The cylinder of a small air gripper needs a plug at its rear end. Dealers must be able to take it out to change seals. All heights run inward from the face of the 34 × 1.5 mm circlip that retains it.

The body's hole is 34 mm across up to 0.4, tapers to 33 mm at 1.8, and stays 33 mm up to 4.7. Seal there with a 30.5 × 1.5 mm O-ring. A 1.5 mm airway enters from the side, centred at 4.5, and must stay open to the piston.

The piston, 31.8 mm across with a 10.6 mm opening in its middle, stops against the cap at 4.8. It arrives with up to 436 N. Air at 0.6 MPa pushes the cap outward when the piston moves away. It cycles 60 times a minute; we build 3,000 a year.

A plain turned disc does this job, in anodised 6061-T6. Air pushes it onto the circlip with 0.6 MPa × 855 mm² = 513 N. As a plate 4.3 mm thick, supported at its edge, it bends at about 12 MPa. For service, 0.1 MPa of air pushes it out once the circlip is off. That is still 86 N on a disc of about 10 g, which can fly into someone's face, so first hold the gripper's rear end down on a folded cloth on the bench.

The 33.9 mm collar bears on the circlip. Behind it a cone matches the body's taper and stops the cap from sliding further in. The rest is 32.9 mm across, 0.1 mm smaller than its seat.

The O-ring groove has a 30.6 mm floor, which squeezes the cord from 1.5 to 1.2 mm, or 20%. The groove ends at 3.5, just short of the airway's edge at 3.75.

The rim ends at 4.3, and a 16 mm boss carries on to 4.8 as the piston's stop. The 0.5 mm step lets air spread over the piston's face. The stop's contact ring has about 113 mm², so 436 N gives 3.9 MPa.

CAD program (build123d, mm):

```python
"""Rear cap. Origin: middle of the outer face. The boss is the piston's rear stop."""

from build123d import *

EDGE = 0.3  # lead-in chamfers and broken edges
SEAL_LEAD, SEAL_LEAD_DROP = 1.4, 0.5  # 20 degree lead-in that a seal passes
REGISTER_D = 34
SEAT_D = REGISTER_D - 2 * SEAL_LEAD_DROP
RING_Z = 2
PISTON_Z = 8.3
CAP_PLAY = 0.1
CAP_D, CAP_RIM_L, CAP_BOSS_D = SEAT_D - CAP_PLAY, 4.3, 16
CAP_COLLAR_D, CAP_COLLAR_L = REGISTER_D - CAP_PLAY, 0.3  # bears on the ring; its cone stops in the body's lead-in
CAP_GROOVE_AT, CAP_GROOVE_D, CAP_GROOVE_W = 1.6, 30.6, 1.9
RING_T = 1.5
CAP_Z = RING_Z + RING_T
CAP_L = PISTON_Z - CAP_Z
ON_FLOOR = (Align.CENTER, Align.CENTER, Align.MIN)

with BuildPart() as cap:
    Cylinder(CAP_D / 2, CAP_RIM_L, align=ON_FLOOR)
    chamfer(cap.edges().sort_by(Axis.Z)[-1], EDGE)
    Cylinder(CAP_COLLAR_D / 2, CAP_COLLAR_L, align=ON_FLOOR)
    with Locations((0, 0, CAP_COLLAR_L)):
        Cone(CAP_COLLAR_D / 2, CAP_D / 2, SEAL_LEAD, align=ON_FLOOR)
    Cylinder(CAP_BOSS_D / 2, CAP_L, align=ON_FLOOR)
    with BuildSketch(Plane.XZ):
        with Locations((CAP_GROOVE_D / 2, CAP_GROOVE_AT)):
            Rectangle(CAP_D / 2, CAP_GROOVE_W, align=Align.MIN)
    revolve(axis=Axis.Z, mode=Mode.SUBTRACT)

result = cap.part
```
